Two side jaws per gripper, 2,000 a year, clamp a pair of plastic chick boxes from both sides and carry them by their rims.

Datum: the rims' underside, the rims' outer edge, and the middle of the 10 mm gap between the boxes. The rims are 12 mm high, stand 20 mm out from the walls, have a 3 mm chamfer below, and their corners are rounded to 34 mm. A cylinder's end plate, 108 mm wide and 37 to 79 mm up, has its face in line with the rim edge. It has M6 threads at ±30 mm, 44 and 72 mm up. A fixed plate begins 82 mm up. On the jaw's inside, a tongue that enters the gap is held by two M5 screws in the middle, 14 and 26 mm up.

The cylinder pulls in with 360 N and opens by 28 mm. Box weight adds 60 N. Disinfectant is used daily.

One sheet with one square bend gives both the face that clamps and the ledge that lifts. I use 3 mm 304 stainless, laser-cut and bent, then passivated because it touches the boxes and gets washed daily.

The ledge reaches 18 mm under the 20 mm rim, so it stays 2 mm off the box wall, and the 28 mm opening frees it with 10 mm to spare. The bend's 3 mm inside radius fits the rim's chamfer.

The jaw is 270 mm long. The rounded corners end 39 mm from the middle, so each box gets 96 mm of straight rim to bear on. The top is 80.5 mm up, just under the fixed plate.

The jaw sits on the outside of the end plate, so the clamping force pulls it away from the plate's lower edge and bends the sheet at the lower M6 screws, 44 mm up. The box weight on the ledge bends it the same way: 360 N × 41 mm plus 60 N × 20 mm, over 95 mm of width (the plate's 108 mm less two holes), gives about 112 MPa, well within the 205 MPa at which 304 yields.

CAD program (OpenSCAD, mm):

```openscad
// Side jaw. x runs along it from the middle of the gap between the boxes, y points outward and z up.
// z = 0 is the underside of the ledge: the rims' underside lies at z = 3, and their outer edge at y = 3.

$fn = 96;
eps = 0.01;

CLEARANCE_5 = 5.5;
CLEARANCE_6 = 6.6;
RAIL = 40;
CENTRE_THICK = 12;
CARRIER_THICK = 8;
CARRIER_Z = -CENTRE_THICK - RAIL - CARRIER_THICK;
CYLINDER_HEIGHT = 48;
JAW_SCREWS = [for (z = [14, -14], s = [1, -1]) [s * 30, z]];
SIDE_JAW_WIDTH = 270;
LEDGE_Z = -142;
STOP_SCREWS = [11, 23];
JAW_THICK = 3;
LEDGE = 15;
CYLINDER_Z = CARRIER_Z - CYLINDER_HEIGHT / 2;

JAW_AXIS = CYLINDER_Z - LEDGE_Z - JAW_THICK;  // from the end of the bend up to the cylinder
JAW_TOP = JAW_AXIS + CYLINDER_HEIGHT / 2 - 1.5;

function arc(centre, r, from, to, steps = $fn / 4) =
    [for (i = [0:steps])
        let (a = from + (to - from) * i / steps)
        centre + r * [cos(a), sin(a)]];

// A sheet with one square bend, whose inside radius is its thickness.
module bent(ledge, top, width, t) {
    rotate([90, 0, 90])
        linear_extrude(width, center = true)
            polygon(concat(
                [[-ledge, 0]],
                arc([0, 2 * t], 2 * t, -90, 0),
                [[2 * t, 2 * t + top], [t, 2 * t + top]],
                arc([0, 2 * t], t, 0, -90),
                [[-ledge, t]]
            ));
}

// A hole through the flange; z counts from the end of the bend.
module flange_hole(d, x, z) {
    translate([x, JAW_THICK - eps, 2 * JAW_THICK + z])
        rotate([-90, 0, 0])
            cylinder(d = d, h = JAW_THICK + 2 * eps);
}

module side_jaw() {
    difference() {
        bent(LEDGE, JAW_TOP, SIDE_JAW_WIDTH, JAW_THICK);
        for (p = JAW_SCREWS)
            flange_hole(CLEARANCE_6, p[0], JAW_AXIS + p[1]);
        for (z = STOP_SCREWS)
            flange_hole(CLEARANCE_5, 0, z);
    }
}

side_jaw();
```
